For the bend axis of a robot wrist, 400 times a year, a belt pulley must drive a reducer input that needs 1.5 N m and 3,580 rpm. The motor gives 1.27 N m and up to 6,000 rpm on 30 teeth, with an HTD belt of 5 mm pitch, 9 mm wide. Measured from the input's end face, which is 40 mm in diameter with a 16 mm bore and four M4 threads on a 28 mm circle, the belt's middle runs at 24.25 mm and a cover's roof stands at 36.6 mm.

The torque asks for at least 1.5/1.27 × 30 = 35.4 teeth, and the speed allows 50. With 40 teeth the input gets 1.69 N m and up to 4,500 rpm, so both have a margin.

It is turned in one piece from 6061 bar, and the grooves are milled. A 3 mm spigot enters the 16 mm bore and centres the pulley. A 40 mm neck carries it out to the belt's plane, where a 69 mm rim stands 1.5 mm above the belt's back.

The other end is open, so that a 3 mm end mill, parallel to the axis, can cut the grooves from there up to the rim, and the belt can be slid on. Four holes on the 28 mm circle take long M4 screws through the whole length. The pulley ends at 29.5 mm, which leaves 7 mm under the roof for a loose sheet rim and the screw heads. A 10 mm bore runs through the middle.

CAD program (build123d, mm):

```python
"""Bend pulley."""

import math
from typing import NamedTuple
from build123d import *

STOCK = 3
LEAD_IN = 0.5
PLAY = 0.04
PITCH = {3: 0.5, 4: 0.7, 5: 0.8, 6: 1, 8: 1.25, 10: 1.5, 12: 1.75}
CORE_DRILL = {3: 2.5, 4: 3.3, 5: 4.2, 6: 5, 8: 6.8, 10: 8.5, 12: 10.2}
CLEAR = {3: 3.4, 4: 4.5, 5: 5.5, 6: 6.6, 8: 9, 10: 11, 12: 13.5}


class Motor(NamedTuple):
    """An AC servo with brake and encoder, by its catalogue sizes"""
    square: float
    flange: float
    pilot: float
    pilot_height: float
    circle: float
    screw: int
    shaft: float
    shaft_length: float
    stator: float  # these three are lengths from the flange face
    brake: float
    length: float
    key: tuple  # DIN 6885: width, height, length


MOTOR_400W = Motor(60, 7, 50, 3, 70, 4, 14, 30, 76, 106, 130, (5, 5, 18))
MOTOR4_X = -76
R4_X = -165
R4_INPUT = 75
INPUT_BORE = 52
R4_PULLEY_CIRCLE = 63
PILOT_DEPTH = 3
TRAY_Y = 96
FORK_Y = (-86, 76)
BELT_PITCH = 5
CORD_OFFSET = 0.57
PULLEY_TEETH = {4: 50, 5: 40, 6: 25}
PULLEY_FLANGE, PULLEY_FACE, PULLEY_HUB = 3, 10.5, (28, 9)
GROOVE_DEPTH, GROOVE_R, GROOVE_FLANK, GROOVE_TIP = 2.16, 1.6, 6, 0.5  # the HTD 5M groove: round floor, open flanks, rounded tips
PULLEY_GAP = 8.5  # from the motor's face
WRIST_Y = (-47, 52)
R5_SPIGOT = (70, 2.5)
R5_INPUT_D = 40
R5_PULLEY_CIRCLE = 28
WAYS = {"+X": Vector(1, 0, 0), "-X": Vector(-1, 0, 0), "+Y": Vector(0, 1, 0), "-Y": Vector(0, -1, 0), "+Z": Vector(0, 0, 1), "-Z": Vector(0, 0, -1)}


def polar(r, angle, centre=(0, 0)):
    return centre[0] + r * math.cos(math.radians(angle)), centre[1] + r * math.sin(math.radians(angle))


def spread(count, start=0):
    return [start + 360 * k / count for k in range(count)]


def ring(d, angles, centre=(0, 0)):
    return [polar(d / 2, a, centre) for a in angles]


def point(way, level, spot):
    """A spot (x, y), (x, z) or (y, z) on the face that lies across way at level."""
    return Vector(*spot[:"XYZ".index(way[1])], level, *spot["XYZ".index(way[1]):])


def facing(way, level, spot=(0, 0), turn=0):
    """The place at that spot whose z runs along way, and whose x lies at the angle turn on the face."""
    return Location(Plane(point(way, level, spot), point(way, 0, polar(1, turn)), WAYS[way]))


class Cut(NamedTuple):
    """Machined features that enter a face: drill, tap (blind), tap through, ream, sink (counterbore), seat (bored), back (faced from behind), groove (for an O-ring)."""
    kind: str
    name: str
    d: float
    depth: float
    way: str
    level: float
    spots: list = [(0, 0)]
    above: float = 0  # stock over the face that goes with it
    cored: float = 0  # diameter that is open before

    def places(self, lift=0):
        return [facing(self.way, self.level, s) * Pos(0, 0, lift) for s in self.spots]


class Flat(NamedTuple):
    """A machined face: all that stands over the level within the rectangle goes."""
    name: str
    way: str
    level: float
    centre: tuple
    size: tuple
    above: float = 2 * STOCK
    corner: float = 0
    turn: float = 0


def cutters(cut):
    """The solids that one feature takes away."""
    if isinstance(cut, Flat):
        rim = Wire.make_rect(*cut.size)
        rim = rim.fillet_2d(cut.corner, rim.vertices()) if cut.corner else rim
        return [facing(cut.way, cut.level, cut.centre, cut.turn) * Solid.extrude(Face(rim), (0, 0, cut.above))]
    r, top = cut.d / 2, cut.above or 0.5
    side = [(r, top), (r, -cut.depth)]
    if cut.kind == "tap":
        side += [(CORE_DRILL[cut.d] / 2, -cut.depth), (CORE_DRILL[cut.d] / 2, -cut.depth - 3 * PITCH[cut.d])]
    if cut.kind == "seat" and not cut.above:
        side = [(r + LEAD_IN + 0.01, 0.01), (r, -LEAD_IN), (r, -cut.depth)]
    core = cut.cored / 2 if cut.kind == "groove" else 0
    points = [(core, side[0][1]), *side, (core, side[-1][1])]
    tool = Solid.revolve(Face(Wire.make_polygon([(x, 0, z) for x, z in points])), 360, Axis.Z)
    return [place * tool for place in cut.places()]


def machine(cuts):
    """Cuts the features into the part that is being built: faces and seats in turn, then the holes."""
    for cut in cuts:
        if isinstance(cut, Flat) or cut.kind in ("seat", "back", "sink"):
            add(cutters(cut), mode=Mode.SUBTRACT)
    if holes := [tool for cut in cuts if isinstance(cut, Cut) and cut.kind not in ("seat", "back", "sink") for tool in cutters(cut)]:
        add(holes, mode=Mode.SUBTRACT)


def profile(start, outside, inside=(), edge=LEAD_IN):
    """The half section (r, z) of a round piece, with its outer corners chamfered. outside, inside: steps (diameter, up to z) from start."""
    def side(steps):
        return [(d / 2, z) for (d, to), since in zip(steps, [start, *(s[1] for s in steps)]) for z in (since, to)]
    loop, out = side(outside) + side(inside or [(0, outside[-1][1])])[::-1], []
    for a, b, c in zip(loop[-1:] + loop, loop, loop[1:] + loop[:1]):
        before, after = math.dist(a, b), math.dist(b, c)
        if edge and b[0] and (b[0] - a[0]) * (c[1] - b[1]) > (b[1] - a[1]) * (c[0] - b[0]) and min(before, after) > 2 * edge:
            out += [tuple(q + (p - q) * edge / way for p, q in zip(end, b)) for end, way in ((a, before), (c, after))]
        else:
            out.append(b)
    return out


def turned(points, place=Location()):
    """The solid of revolution of a half section, about the z of place."""
    with BuildPart() as round_part:
        with BuildSketch(Plane.XZ):
            Polygon(*points, align=None)
        revolve(axis=Axis.Z)
    return round_part.part.solid().moved(place)


def outline(points, radius=0):
    """A flat face through corners (x, y) or (x, y, radius)."""
    with BuildSketch() as sketch:
        Polygon(*[p[:2] for p in points], align=None)
        for p in points:
            if r := p[2] if len(p) > 2 else radius:
                fillet(sketch.vertices().sort_by_distance(p[:2])[0], r)
    face = sketch.sketch.face()
    return face if face.normal_at().Z > 0 else -face


ACROSS = {"X": Plane.YZ, "Y": Plane.XZ, "Z": Plane.XY}


def laid_on(face, axis, level):
    """A flat face, drawn in (x, y), (x, z) or (y, z), at that level on the axis."""
    return Pos(point("+" + axis, level, (0, 0))) * (ACROSS[axis] * face)


def prism(face, axis, start, end):
    return Solid.extrude(laid_on(face, axis, start), point("+" + axis, end - start, (0, 0)))


def pilot(d):
    return d - PLAY


def span(xs, ys, radius=0):
    return outline([(xs[0], ys[0]), (xs[1], ys[0]), (xs[1], ys[1]), (xs[0], ys[1])], radius)


def pitch_d(teeth):
    return teeth * BELT_PITCH / math.pi


def keyway(shaft, key, start, end):
    """A DIN 6885 keyway in a hub, on its +x side."""
    return prism(span((0, keyway_reach(shaft, key)), (-key[0] / 2, key[0] / 2)), "Z", start - 1, end + 1)


def keyway_reach(shaft, key):
    return shaft / 2 + round(0.4 * key[1] + 0.3, 1)


BELT_Y = TRAY_Y + PULLEY_GAP + PULLEY_FLANGE  # where the teeth of the wrist pulleys begin


def pulley_d(teeth):
    return round(pitch_d(teeth) - 2 * CORD_OFFSET, 2)


def groove_side(teeth):
    """One side of the groove that lies along x: the centres of its floor and of the tip beside it, the way square to the flank between them, and the angle at which the tip meets the rim."""
    rim, normal = pulley_d(teeth) / 2, 90 + GROOVE_FLANK
    floor = rim - GROOVE_DEPTH + GROOVE_R, 0
    start = Vector(polar(GROOVE_R + GROOVE_TIP, normal, floor))
    along = start.dot(Vector(polar(1, GROOVE_FLANK)))
    tip = polar(math.sqrt(along**2 + (rim - GROOVE_TIP) ** 2 - start.length**2) - along, GROOVE_FLANK, (start.X, start.Y))
    return floor, tip, normal, math.degrees(math.atan2(tip[1], tip[0]))


HUB_END = PULLEY_FLANGE + PULLEY_FACE + PULLEY_HUB[1]
RIM_D = {4: 85, 5: 69}
R5_LENGTH = WRIST_Y[0] - FORK_Y[0] + R5_SPIGOT[1]
TEETH_FROM = {4: MOTOR4_X + PULLEY_GAP + PULLEY_FLANGE - R4_X - R4_INPUT, 5: BELT_Y + WRIST_Y[0] - R5_LENGTH}
PULLEY_END = {axis: start + PULLEY_FACE for axis, start in TEETH_FROM.items()}
PULLEY_SCREWS = {4: ring(R4_PULLEY_CIRCLE, spread(6)), 5: ring(R5_PULLEY_CIRCLE, spread(4))}
PULLEY_BORE = {4: INPUT_BORE, 5: 10}
PULLEY_CUTS = {axis: [Cut("drill", "Screw holes", CLEAR[4], PULLEY_END[axis] + 1, "+Z", PULLEY_END[axis], spots)] for axis, spots in PULLEY_SCREWS.items()}
BEND_PULLEY = profile(-PILOT_DEPTH, [(pilot(16), 0), (R5_INPUT_D, TEETH_FROM[5] - 3), (RIM_D[5], TEETH_FROM[5]), (pulley_d(PULLEY_TEETH[5]), PULLEY_END[5])], [(PULLEY_BORE[5], PULLEY_END[5])], edge=0.3)
section = BEND_PULLEY
teeth = PULLEY_TEETH[5]
start = TEETH_FROM[5]
cuts = PULLEY_CUTS[5]
keyed = False

floor, tip, normal, meets = groove_side(teeth)
with BuildSketch() as groove:
    with BuildLine():
        RadiusArc(polar(GROOVE_TIP, meets, tip), polar(-GROOVE_TIP, normal, tip), GROOVE_TIP)
        Line(polar(-GROOVE_TIP, normal, tip), polar(GROOVE_R, normal, floor))
        Polyline(polar(GROOVE_TIP, meets, tip), polar(GROOVE_TIP + 1, meets, tip), (polar(GROOVE_TIP + 1, meets, tip)[0], 0))
        mirror(about=Plane.XZ)
        ThreePointArc(polar(GROOVE_R, normal, floor), polar(-GROOVE_R, 0, floor), polar(GROOVE_R, -normal, floor))
    make_face()
with BuildPart() as wheel:
    add(turned(section))
    add([prism(Rot(0, 0, a) * groove.face(), "Z", start, start + PULLEY_FACE + 1) for a in spread(teeth)], mode=Mode.SUBTRACT)
    if keyed:
        add(keyway(MOTOR_400W.shaft, MOTOR_400W.key, 0, HUB_END), mode=Mode.SUBTRACT)
    machine(cuts)

result = wheel.part
```
